One half of a gear case that is also the swinging wheel arm of a robot vacuum. Datum: the pivot axis; x toward the axle, z outboard.

- On the pivot axis: a 24.4 mm motor, face at z 0, with a 6.4 mm boss and M2 threads 8.5 mm either side.
- The arm turns round the motor in saddles of 27.8 mm bore, z −3.3 to −0.3.
- 2 mm gear pins: x 12, 24, 36. Gears: 18.7 mm across, from z 2.5, 5.2, 7.9.
- A 4 mm axle at x 52.8 runs in two 4 × 8 × 4 bushes. The wheel, z −19 to −1, carries 12 N; its hub is hollow toward the arm, 51 mm across and clear to z −7.2. The output gear, z 10.6 to 14.4, has a 12 mm pitch radius and takes 0.35 N m.
- A lid with three 2.2 mm thread-forming screws, their tips at z 1.5, closes the case at z 7.
- Hair and dust must stay out, grease in.
- 100,000 a year.

Gear centres must hold while the arm carries the wheel, so I choose nylon with 30% glass, injection moulded, with a 2.2 mm floor and 1.7 mm walls, 3.6 mm round the pivot, where the wall backs the sleeve. Inside, it clears the gears by about 0.4 mm a side.

The pivot bearing is a sleeve round the motor, 27.4 mm outside and 5 mm long.

The axle's bushes sit at both ends of one long boss, their middles 11 mm apart. At 0.35 N m the teeth push with 31 N along their line of action, 6.5 mm outboard of the outer bush's middle. With the wheel's share, 12 × 5 / 11 = 5.5 N, that bush carries about 31 × 17.5 / 11 + 5.5 = 55 N, or 3.4 MPa on 4 by 4 mm, light for sintered bronze.

Stepped bosses set the height of each gear and hold the pins in 1.98 mm seats. A lip 0.8 mm high round the rim laps into the lid against dust.

CAD program (build123d, mm):

```python
"""Right arm base."""

from functools import cache
from math import radians, tan
from build123d import *

CUT = Mode.SUBTRACT
ASIDE = Mode.PRIVATE
DRAFT = 1
LEAST_DRAFT = 0.6
COVE_R, ROOT_R = 1, 0.5  # in the corners between walls, and where the walls meet the floor
LEAD_IN = 0.3
PILOT = 1.75
BOSS_D = 5
PINION, WHEEL_36, PINION_OUT, WHEEL_OUT = (0.5, 12, 0.3), (0.5, 36, -0.3), (0.8, 12, 0.3), (0.8, 30, -0.3)
PIN_SEAT = 1.98
LAYER = 2.7


def centres(a, b):
    return a[0] * (a[1] + b[1]) / 2


STAGE = centres(PINION, WHEEL_36)
ARM_L = 3 * STAGE + centres(PINION_OUT, WHEEL_OUT)
ARM_SPLIT = 7
ARM_FLOOR = 2.2
ARM_WALL = 1.7
ARM_ROOT_D, ARM_WAIST, ARM_END_D = 25.6, 23, 30.6
ARM_SCREWS = [(37, -13.5), (37, 13.5), (18, 12.8)]
FIRST_LAYER = 2.5
SLEEVE_D = 27.4
BUSH_Z = (-7, 4)


def outline(points):
    """A polygon; a third number rounds that corner."""
    with BuildSketch() as sketch:
        turning = sum(a[0] * b[1] - a[1] * b[0] for a, b in zip(points, [*points[1:], points[0]]))
        Polygon(*[p[:2] for p in (points if turning > 0 else points[::-1])], align=None)
        for x, y, r in (p for p in points if len(p) > 2):
            fillet(sketch.vertices().sort_by_distance((x, y, 0))[0], r)
    return sketch.sketch


def rect(x0, x1, y0, y1, r=0):
    return outline([(x, y, r) if r else (x, y) for x, y in ((x0, y0), (x1, y0), (x1, y1), (x0, y1))])


def discs(d, *places):
    with BuildSketch() as sketch:
        with Locations(*(places or [(0, 0)])):
            Circle(d / 2)
    return sketch.sketch


def rounded(profile, radius):
    """The profile with all its corners rounded."""
    face = profile.face()
    edges = face.outer_wire().order_edges()
    kinks = [a @ 1 for a, b in zip(edges, [*edges[1:], edges[0]]) if (a % 1).get_angle(b % 0) > 1]
    return face.fillet_2d(radius, [face.vertices().sort_by_distance(kink)[0] for kink in kinks])


def drafted(profile, z0, z1, draft=DRAFT, on=Plane.XY):
    """The profile has its size at z0 and narrows toward z1."""
    solids = []
    for face in profile.faces():
        face = face if face.normal_at().Z > 0 else -face
        solid = extrude(face, abs(z1 - z0), mode=ASIDE).solid()
        if draft:
            solid = solid.draft([f for f in solid.faces() if abs(f.normal_at().Z) < 0.5], Plane.XY, draft)
        solids.append((solid if z1 > z0 else solid.mirror(Plane.XY)).moved(on.offset(z0).location))
    return solids[0] if len(solids) == 1 else Part(solids)


def pad(profile, z0, z1, draft=DRAFT, on=Plane.XY):
    add(drafted(profile, z0, z1, draft, on))


def pocket(profile, z0, z1, draft=DRAFT, on=Plane.XY):
    add(drafted(profile, z0, z1, draft, on), mode=CUT)


def bore(d, places, z0, z1, on=Plane.XY):
    pocket(discs(d, *places), z0, z1, 0, on)


def ring(outer, inner, z0, z1, draft=DRAFT):
    """A wall between two profiles, with its root at z0; the inner one has its size at z1."""
    return drafted(outer, z0, z1, draft) - drafted(inner, z1, z0, draft)


def turned(points, at=(0, 0)):
    """A solid of revolution from (radius, z) points."""
    return revolve((Plane.XZ * outline(points)).faces(), Axis.Z, mode=ASIDE).moved(Pos(*at))


def seat(d, at, mouth, floor, draft=0):
    """A hole with a lead-in at its mouth."""
    way, r = 1 if floor > mouth else -1, d / 2
    foot = r - (abs(floor - mouth) - LEAD_IN) * tan(radians(draft))
    add(turned([(0, mouth), (r + LEAD_IN, mouth), (r, mouth + way * LEAD_IN), (foot, floor), (0, floor)], at), mode=CUT)


def corners(shape, inside=True, where=lambda middle: True):
    """The edges at which a shape turns by over 30 degrees, inward or outward, and whose middle lies where asked."""
    seen, sharp = {}, []
    for face in shape.faces():
        for edge in face.edges():
            middle = edge @ 0.5
            normal = face.normal_at(middle)
            if edge in seen and normal.cross(edge % 0.5).dot(seen[edge]) * (1 if inside else -1) > 0.5 and where(middle):
                sharp.append(edge)
            seen[edge] = normal
    return sharp


def cove(part, radius, where=lambda middle: True):
    """Rounds the inside corners of the part as far as it is built."""
    fillet(corners(part.part, True, where), radius)


def level(*heights):
    return lambda middle: any(abs(middle.Z - z) < 0.01 for z in heights)


PINS = [(STAGE * k, 0) for k in (1, 2, 3)]
PIN_Z = (1, 1, 2.1)
AXLE = (ARM_L, 0)
MOTOR_SCREW = 8.5


def arm_plan(inset=0):
    with BuildSketch() as sketch:
        Circle(ARM_ROOT_D / 2 - inset)
        add(rect(0, ARM_L, inset - ARM_WAIST / 2, ARM_WAIST / 2 - inset))
        add(discs(ARM_END_D - 2 * inset, AXLE))
        if not inset:
            add(discs(BOSS_D + 1.8, *ARM_SCREWS))
    return sketch.sketch


@cache
def make_arm_base_right():
    with BuildPart() as part:
        pad(arm_plan() + discs(SLEEVE_D + 2), ARM_SPLIT, 0)
        pocket(rounded(arm_plan(ARM_WALL), COVE_R), ARM_SPLIT, ARM_FLOOR)
        cove(part, ROOT_R, level(ARM_FLOOR))
        add(ring(arm_plan(ARM_WALL / 2 + 0.03), rounded(arm_plan(ARM_WALL), COVE_R), ARM_SPLIT, ARM_SPLIT + 0.8, 0))  # lap
        add(ring(discs(SLEEVE_D), discs(24.7), 0, -5, LEAST_DRAFT))  # journal round the motor
        pad(discs(11.6, AXLE), 1, BUSH_Z[0])
        pad(discs(11.6, AXLE), 1, BUSH_Z[1] + 4)
        for k, at in enumerate(PINS):
            pad(discs(4.4, at), 1, FIRST_LAYER + k * LAYER - 0.1)
            seat(PIN_SEAT, at, FIRST_LAYER + k * LAYER - 0.1, PIN_Z[k] - 0.1)
        seat(7.96, AXLE, BUSH_Z[0], BUSH_Z[0] + 4)  # for 4 x 8 x 4 bushes
        seat(7.96, AXLE, BUSH_Z[1] + 4, BUSH_Z[1])
        pocket(discs(6.6, AXLE), BUSH_Z[1], BUSH_Z[0] + 4, LEAST_DRAFT)
        bore(6.5, [(0, 0)], 0, ARM_FLOOR)
        bore(2.2, [(0, MOTOR_SCREW), (0, -MOTOR_SCREW)], 0, ARM_FLOOR)
        bore(PILOT, ARM_SCREWS, 0.9, ARM_SPLIT + 1)
    return part.part


result = make_arm_base_right()
```
